- Purpose: hold a round sensor board square to a small motor's shaft, centred on it, and in one orientation only.
- Datum: shaft axis and the motor's rear face, Z pointing backward.
- Motor: centring boss 9.92 mm in diameter, 1 mm high; M1.6 threads at X 0, Y ±8.3. Its wires leave near X -8.6 and run straight back.
- Turning on the shaft: a hub 8 mm across, from Z 1.5 to 7.
- Board: 21 mm across and 1 mm thick, with a flat at X -7 where the wires pass; near face at Z 9, 1.8 mm holes over the two threads, and a 1.6 mm hole at X 8.3, Y 0.
- Housing bore round it all: 22.6 mm.
- Loads: screw clamping and the push of a small plug; warm from the motor; must insulate.
- 2,000 a year.

An insulating piece with a ring, two legs and a peg suits a simple two-plate mould, so I mould it in PA6-GF30; the glass keeps it stiff when warm.

A flange 1.8 mm thick lies on the motor. Its 10.1 mm bore fits over the boss with 0.09 mm all round, which centres the spacer, and leaves 1 mm to the turning hub. The flange is 14.4 mm across, with ears only where legs stand, so the wire side stays open.

Two legs, 4.2 mm thick at the root, carry the board at 9 mm. The long M1.6 screws run through them into the motor, so clamping only compresses the plastic. A third post, 3 mm thick, supports the board on the side away from the wires and ends in a tapered peg, 1.4 mm at its root. The peg enters the single 1.6 mm hole, and keeps the board from being fitted half a turn round. For that, post and peg stand at X 7. At X 8.3, where the brief has the hole, the peg would begin at X 7.6 and miss the turned board, whose flat lies at X 7, by 0.6 mm, with only the soft wires in the way. At X 7 the peg's tip, 1.2 mm across, stands 0.6 mm under the turned board and holds it off the legs. I ask the board's designer to move the hole in by 1.3 mm, from X 8.3 to X 7; without that the peg can't enter it. Legs and post taper by 1 degree to leave the mould.

The part in CadQuery (millimetres):

```python
"""Encoder spacer. Its flange lies on the motor's rear face at z = 0, centred by the boss there; the legs point to +z."""

import cadquery as cq

EDGE_BREAK = 0.3
M16_CLEAR = 1.8
MOULD_PLAY = 0.2
SPACER_H, SPACER_T, SPACER_D, SPACER_BORE, SPACER_R, SPACER_EAR_D = 9, 1.8, 14.4, 10.1, 8.3, 4.6
LEG_D, POST_D, PEG_D, PEG_H = 4.2, 3, 1.4, 1.4
POST_X = 7  # so far in that the peg stops a board turned half round, whose flat lies here


def diagonal(x, y):
    return [(x, y), (-x, -y)]


ENCODER_SCREWS = diagonal(0, SPACER_R)

spacer = (
    cq.Workplane("XY")
    .circle(SPACER_D / 2)
    .extrude(SPACER_T)
    .moveTo(0, 0)
    .slot2D(2 * SPACER_R + SPACER_EAR_D, SPACER_EAR_D, 90)
    .extrude(SPACER_T)
    .moveTo(POST_X / 2, 0)
    .slot2D(POST_X + SPACER_EAR_D, SPACER_EAR_D)
    .extrude(SPACER_T)
)
spacer = (
    spacer.faces(">Z")
    .workplane()
    .pushPoints(ENCODER_SCREWS)
    .circle(LEG_D / 2)
    .moveTo(POST_X, 0)
    .circle(POST_D / 2)
    .extrude(SPACER_H - SPACER_T, taper=1)
)
peg = cq.Solid.makeCone(
    PEG_D / 2, (PEG_D - MOULD_PLAY) / 2, PEG_H, pnt=cq.Vector(POST_X, 0, SPACER_H)
)
spacer = (
    spacer.union(cq.Workplane(obj=peg))
    .faces("<Z")
    .workplane(origin=(0, 0, 0))
    .cskHole(SPACER_BORE, SPACER_BORE + 2 * EDGE_BREAK, 90)
    .pushPoints(ENCODER_SCREWS)
    .hole(M16_CLEAR)
)

result = spacer
```
